Design the turning body of an impact sprinkler. Datum: turning axis, z = 0 at the underside of its foot.

- Below: an acetal spindle, 11.8 mm outside, 7 mm bore, enters to z = 1 for good. A collar with a 15.3 mm eye presses on the foot.
- Jets, in the plane y = 0: main, toward -x, 27° up from z = 12, nozzle seat 25.3 mm along; rear, opposite, 19° from z = 5.3, seat 22.5 mm along.
- Nozzles: 6.8 mm spigots with 1.5 mm O-rings. Two hooks, 4.4 mm wide on an 11.3 mm circle, start 2.8 mm (main) or 2.0 mm (rear) behind the seat and lock by twisting.
- Above: an arm turns on a 4 mm steel pin, from z = 30; the pin's tip is at z = 19. Hub and spring need 10 mm radius. The arm's skirt, 10 mm inside and 13.6 mm outside, hangs round the pin's boss to z = 27.
- A cap has 2.9 mm sockets at x = ±15, z = 56.5.

The arm strikes the main-jet side near z = 33, from the front, at y = -3; above z = 35.5 it reaches to y = -1.6. Its swing ends 127° on, against the back of the same side, near x = -15, y = 3, z = 31 to 33. Proof 10 bar; knock 100 N at z = 70. 300,000 yearly.

One acetal moulding joins waterways, pivot and frame, parted in the plane of the jets. Two legs rise to 3 mm studs, 0.1 mm tight in the cap. They are T-sections, a 2.2 mm flange on a 2.6 mm web, so there are no thick lumps above their roots. Above its root, the main leg loses the front of its flange to clear the arm. The main leg takes the arm's blows at its root, where the keel is made solid at the back. That makes it nearly 5 mm thick, twice the walls of the leg, so the first mouldings must be cut open there and searched for voids.

Each branch ends in a 9.2 mm gland, which squeezes the O-ring 20%. At 10 bar its 0.9 mm wall sees 5 MPa. Lugs 2.6 and 1.8 mm thick hold the hooks, with a nib as the click.

The pin's boss is pocketed between two closed rings, 5.5 and 2.2 mm long, that grip the pin.

Our slides draw only square to each other, so the main bore is moulded finished, while inlet, rear bore and pin hole are drilled in a jig.

The column's 2.2 mm wall sees 43 MPa in the knock, and more at its 1.2 mm fillet. That needs a test.

The part in FreeCAD (millimetres):

```python
"""Body."""

import FreeCAD as App
import Part
from FreeCAD import Vector
from math import cos, degrees, radians, sin, tan

DRAFT, LEAST_DRAFT = 1, 0.6
EDGE = 0.4  # broken edges and lead-ins
DRILL_POINT = 118
WELD_L = 6  # a shear joint, 0.3 tight, in which the spindle is spin-welded: it seals and can't work loose
SOCKET_D, SOCKET_L, SOCKET_LEAD = 15, 5, 1
SOCKET_BORE, SOCKET_MOUTH, COLUMN_BORE, COLUMN_BORE_L = 11.5, 12.7, 8, SOCKET_L + 11.5  # rough-cored and drilled, as the press has no slanting slides
FOOT_D, FOOT_H = 18.6, 2.5
COLUMN_D, COLUMN_TOP_D, COLUMN_H, COLUMN_FILLET = 12.4, 11.2, 17, 1.2
BOSS_D, BOSS_H = 9.2, 30
CORING_W, CORING_LOW, CORING_HIGH, CORING_Y = 4.8, 21.2, 24.5, -2.4  # a pocket in the boss's back, between the two closed rings that grip the pin
PAD_D, PAD_X, PAD_Z, PAD_Y = 10, 1, 8.5, 6.5
BRANCH_D = 11
BRANCH_BORE, GLAND_D, GLAND_L, GLAND_MOUTH = 8, 9.2, 2.1, 9.8  # each bore ends in a gland for an O-ring
THROAT_D, THROAT_START, THROAT_END = 5.6, -2, -8  # the main bore narrows and runs on into the rear one
REAR_DEPTH = 16.5  # the rear bore is likewise rough-cored and drilled
MAIN_Z, MAIN_RISE, MAIN_L = 12, 27, 25.3
REAR_Z, REAR_RISE, REAR_L = 5.3, 19, 22.5
LUG_D, LUG_EDGE, LUG_STOP = 13.8, 0.8, 2  # bayonet lugs
MAIN_LUG_T, REAR_LUG_T = 2.6, 1.8  # they differ, so that the rear nozzle won't lock on the main branch
NIB_R, NIB_H = 1, 0.3  # a detent behind each lug: the hook springs over it, and it clicks into the hook's groove
LEG_X, LEG_Z, LEG_LEAN, LEG_T, LEG_W = 18.1, 24, 5, 2.2, 6  # the legs' outer face passes through LEG_X, LEG_Z
SILL, SILL_START, REAR_WEB = 9.7, 2, 16.4  # sill and web stand so high above a branch's axis
WEB_X, WEB_T, KEEL_T = 13.2, 2.6, 3.6
ANVIL_TOP = 35  # the arm strikes the main branch's leg at its root; above that, the flange makes way for the arm's neck
STUD_X, STUD_D, STUD_L, STUD_Z, STUD_SEAT_D = 15, 3, 5.5, 56.5, 4.6  # pressed into the cap, which closes the frame
WING_L = 4.7
HOOK_W = 4.4
HOOK_LEAD = 0.6
PIN_D = 4
PIN_GRIP = 11
PIN_TIGHT = 0.05
PIN_HOLE, PIN_DEPTH, PIN_LEAD = PIN_D - PIN_TIGHT, PIN_GRIP - 0.2, PIN_D + 2 * EDGE  # drilled


def slope(angle):
    return tan(radians(angle))


def branch(z, rise, side):
    """A branch's frame: z along the jet, x across the body, y above the jet."""
    jet = Vector(side * cos(radians(rise)), 0, sin(radians(rise)))
    return App.Placement(Vector(0, 0, z), App.Rotation(Vector(0, side, 0), Vector(), jet, "ZXY"))


def branch_mouth(frame, length):
    """The frame of a hole in a branch's end."""
    return frame * App.Placement(Vector(0, 0, length), App.Rotation(Vector(1, 0, 0), 180))


MAIN, REAR = branch(MAIN_Z, MAIN_RISE, -1), branch(REAR_Z, REAR_RISE, 1)
BRANCHES = (MAIN, MAIN_L, MAIN_LUG_T), (REAR, REAR_L, REAR_LUG_T)
# z points into each hole
INLET_MOUTH = App.Placement(Vector(0, 0, -SOCKET_L), App.Rotation())
PIN_MOUTH = App.Placement(Vector(0, 0, BOSS_H), App.Rotation(Vector(1, 0, 0), 180))
MAIN_MOUTH, REAR_MOUTH = branch_mouth(MAIN, MAIN_L), branch_mouth(REAR, REAR_L)


def placed(part, frame):
    """A part moved from the origin into a frame."""
    moved = part.copy()
    moved.Placement = frame * part.Placement
    return moved


def beside(frame, along, above):
    """(x, z) of a point that lies along a branch and above its axis."""
    point = frame.multVec(Vector(0, above, along))
    return point.x, point.z


def over(frame, above, x):
    """(x, z) at x on a line that runs above a branch's axis."""
    (x0, z0), (x1, z1) = beside(frame, 0, above), beside(frame, 1, above)
    return x, z0 + (x - x0) * (z1 - z0) / (x1 - x0)


def box(x0, x1, z0, z1):
    return [(x0, z0), (x1, z0), (x1, z1), (x0, z1)]


def profile(outline, rounds=None, y=0, inset=0):
    """The edges of an outline (x, z) at y, moved inwards by inset; rounds gives corners a radius, by their number."""
    corners = [Vector(x, y, z) for x, z in outline]
    pairs = list(zip(corners, corners[1:] + corners[:1]))
    sides = [(end - start).normalize() for start, end in pairs]
    turn = 1 if sum(p.x * q.z - q.x * p.z for p, q in pairs) > 0 else -1
    inwards = [Vector(-side.z * turn, 0, side.x * turn) for side in sides]

    stops = []  # one point for a sharp corner, three for an arc
    for i, corner in enumerate(corners):
        a, b = inwards[i - 1], inwards[i]
        mitre = (a + b) / (1 + a.dot(b))
        radius = (rounds or {}).get(i, 0)
        if radius:
            if a.dot(sides[i]) < 0:  # an inner corner
                radius = -radius
            centre, reach = corner + mitre * radius, inset - radius
            stops.append([centre + a * reach, centre + (a + b).normalize() * reach, centre + b * reach])
        else:
            stops.append([corner + mitre * inset])

    edges = []
    for stop, following in zip(stops, stops[1:] + stops[:1]):
        if len(stop) == 3:
            edges.append(Part.Arc(*stop).toShape())
        edges.append(Part.makeLine(stop[-1], following[0]))
    return edges


def turned(*outline, rounds=None, seam=0):
    """A solid of revolution about z from (radius, z) corners; rounds gives corners a radius, by their number.

    seam is the angle at which its faces close, best kept clear of faces that are only partly left.
    """
    face = Part.Face(Part.Wire(profile(outline, rounds)))
    return face.revolve(Vector(0, 0, 0), Vector(0, 0, 1), 360).rotated(Vector(0, 0, 0), Vector(0, 0, 1), seam)


def drawn(outline, y0, y1, rounds=None):
    """A side outline (x, z) extruded from y0 to y1 with draft; rounds gives corners a radius, by their number."""
    base = profile(outline, rounds, y0)
    end = profile(outline, rounds, y1, abs(y1 - y0) * slope(DRAFT))
    faces = [Part.Face(Part.Wire(base)), Part.Face(Part.Wire(end))]
    for low, high in zip(base, end):
        a, b = [vertex.Point for vertex in low.Vertexes]
        c, d = [vertex.Point for vertex in high.Vertexes]
        if isinstance(low.Curve, Part.Circle):
            angle = degrees(low.LastParameter - low.FirstParameter)
            faces.append(Part.makeLine(a, c).revolve(low.Curve.Center, low.Curve.Axis, angle))
        else:
            faces.append(Part.Face(Part.makePolygon([a, b, d, c, a])))
    return Part.Solid(Part.Shell(faces))


def pocket(x0, x1, z0, z1, floor, mouth):
    """A box that widens by the draft angle from its floor to its mouth, both given in y."""
    wider = abs(mouth - floor) * slope(DRAFT)
    return drawn(box(x0 - wider, x1 + wider, z0 - wider, z1 + wider), mouth, floor)


def frame_leg(frame, side):
    """One leg of the frame: a flange that bends into a sill, and a keel that stands on the branch."""
    top, sunk = STUD_Z - 1, BRANCH_D / 2 - 1

    def face(z, inset):
        return side * (LEG_X - inset - (z - LEG_Z) * slope(LEG_LEAN)), z

    def knee(above, inset):
        return over(frame, above, face(over(frame, above, side * LEG_X)[1], inset)[0])

    under, root = SILL - LEG_T, side * SILL_START
    flange = [over(frame, under, root), knee(under, 0), face(top, 0), face(top, LEG_T), knee(SILL, LEG_T), over(frame, SILL, root)]
    keel = [over(frame, sunk, root), over(frame, sunk, side * (LEG_X + 1)), knee(under + 1.2, 0.6), over(frame, under + 1.2, root)]
    web = [over(frame, SILL - 1, root), knee(SILL - 1, 1), face(top, 1), (side * WEB_X, top)]
    web += [over(frame, REAR_WEB, WEB_X), over(frame, REAR_WEB, root)] if side > 0 else [over(frame, SILL - 0.5, -WEB_X)]

    # stud for the cap
    leg = turned(
        (0, -4), (EDGE, -4), (STUD_SEAT_D / 2, -1.5), (STUD_SEAT_D / 2, 0), (STUD_D / 2, 0),
        (STUD_D / 2, STUD_L - 2 * EDGE), (STUD_D / 2 - EDGE, STUD_L), (0, STUD_L), seam=90,
    ).translated(Vector(side * STUD_X, 0, STUD_Z))
    for half in (-1, 1):
        leg = (
            leg.fuse(drawn(flange, 0, half * LEG_W / 2, rounds={1: 3, 4: 1.5}))
            .fuse(drawn(keel, 0, half * KEEL_T / 2))
            .fuse(drawn(web, 0, half * WEB_T / 2, rounds={4: 3} if side > 0 else None))
        )
    if side < 0:  # this leg takes the arm's blows: its keel is flush at the back
        leg = leg.fuse(drawn(keel, 0, LEG_W / 2 - 0.05))
        leg = leg.cut(pocket(-LEG_X, -WEB_X + 2, ANVIL_TOP, STUD_Z, -WEB_T / 2, -LEG_W))
    return leg


def bayonet_lug(lug_t):
    """A nozzle's hook slides behind this lug and over the nib, until it meets the finger."""
    finger = -HOOK_W / 2 - 0.05
    nib = Part.makeCylinder(NIB_R, WING_L - EDGE, Vector(BRANCH_D / 2 + NIB_H - NIB_R, 0, -WING_L))
    outline = [(LUG_EDGE, 0), (finger - LUG_STOP, 0), (finger - LUG_STOP, -WING_L), (finger, -WING_L),
               (finger, -lug_t), (0, -lug_t), (LUG_EDGE, EDGE - lug_t), (LUG_EDGE, 0)]
    return (
        Part.Face(Part.makePolygon([Vector(0, y, z) for y, z in outline]))
        .extrude(Vector(LUG_D / 2, 0, 0))
        .common(turned((0, 0), (LUG_D / 2 - HOOK_LEAD, 0), (LUG_D / 2, -HOOK_LEAD), (LUG_D / 2, -WING_L), (0, -WING_L), seam=180))
        .fuse(nib)
    )


def drilled(d, depth, mouth=0, seam=0):
    """A hole along z, with the drill's point and a countersink of the mouth's diameter."""
    r = d / 2
    start = [(mouth / 2, 0), (r, mouth / 2 - r)] if mouth else [(r, 0)]
    return turned((0, 0), *start, (r, depth), (0, depth + r / slope(DRILL_POINT / 2)), seam=seam)


def main_bore():
    r, throat = BRANCH_BORE / 2, THROAT_D / 2
    root, cone = r - (MAIN_L - THROAT_START) * slope(LEAST_DRAFT), THROAT_START - 2
    return turned((0, THROAT_END), (throat - (cone - THROAT_END) * slope(LEAST_DRAFT), THROAT_END), (throat, cone),
                  (root, THROAT_START), (r, MAIN_L), (0, MAIN_L), seam=-90)


def boss_coring():
    return pocket(-CORING_W / 2, CORING_W / 2, CORING_LOW, CORING_HIGH, CORING_Y, BOSS_D)


def body_form():
    """The body without its bores."""
    socket, foot, boss = SOCKET_D / 2, FOOT_D / 2, BOSS_D / 2
    body = turned((0, -SOCKET_L), (socket - SOCKET_LEAD, -SOCKET_L), (socket, SOCKET_LEAD / 2 - SOCKET_L), (socket, 0),
                  (foot, 0), (foot, FOOT_H - EDGE), (foot - EDGE, FOOT_H), (COLUMN_D / 2, FOOT_H + EDGE), (COLUMN_TOP_D / 2, COLUMN_H),
                  (boss, COLUMN_H + 1), (boss, BOSS_H - EDGE), (boss - EDGE, BOSS_H), (0, BOSS_H), rounds={7: COLUMN_FILLET})
    for frame, length, lug_t in BRANCHES:
        body = body.fuse(placed(Part.makeCylinder(BRANCH_D / 2, length), frame))
        for turn in (0, 180):
            lug = bayonet_lug(lug_t).rotated(Vector(0, 0, 0), Vector(0, 0, 1), turn).translated(Vector(0, 0, length))
            body = body.fuse(placed(lug, frame))
    for half in (-1, 1):
        body = body.fuse(Part.makeCone(PAD_D / 2, PAD_D / 2 - PAD_Y * slope(DRAFT), PAD_Y, Vector(PAD_X, 0, PAD_Z), Vector(0, half, 0)))
    return body.fuse(frame_leg(MAIN, -1)).fuse(frame_leg(REAR, 1)).cut(boss_coring())


result = (
    body_form()
    .cut(placed(main_bore(), MAIN))
    .cut(placed(drilled(GLAND_D, GLAND_L, GLAND_MOUTH), MAIN_MOUTH))
    .cut(placed(drilled(PIN_HOLE, PIN_DEPTH, PIN_LEAD), PIN_MOUTH))
    .cut(placed(drilled(GLAND_D, GLAND_L, GLAND_MOUTH), REAR_MOUTH))
    .cut(placed(drilled(BRANCH_BORE, REAR_DEPTH, seam=-90), REAR_MOUTH))
    .cut(placed(drilled(SOCKET_BORE, WELD_L, SOCKET_MOUTH), INLET_MOUTH))
    .cut(placed(drilled(COLUMN_BORE, COLUMN_BORE_L), INLET_MOUTH))
    .removeSplitter()
)
Part.show(result)
```
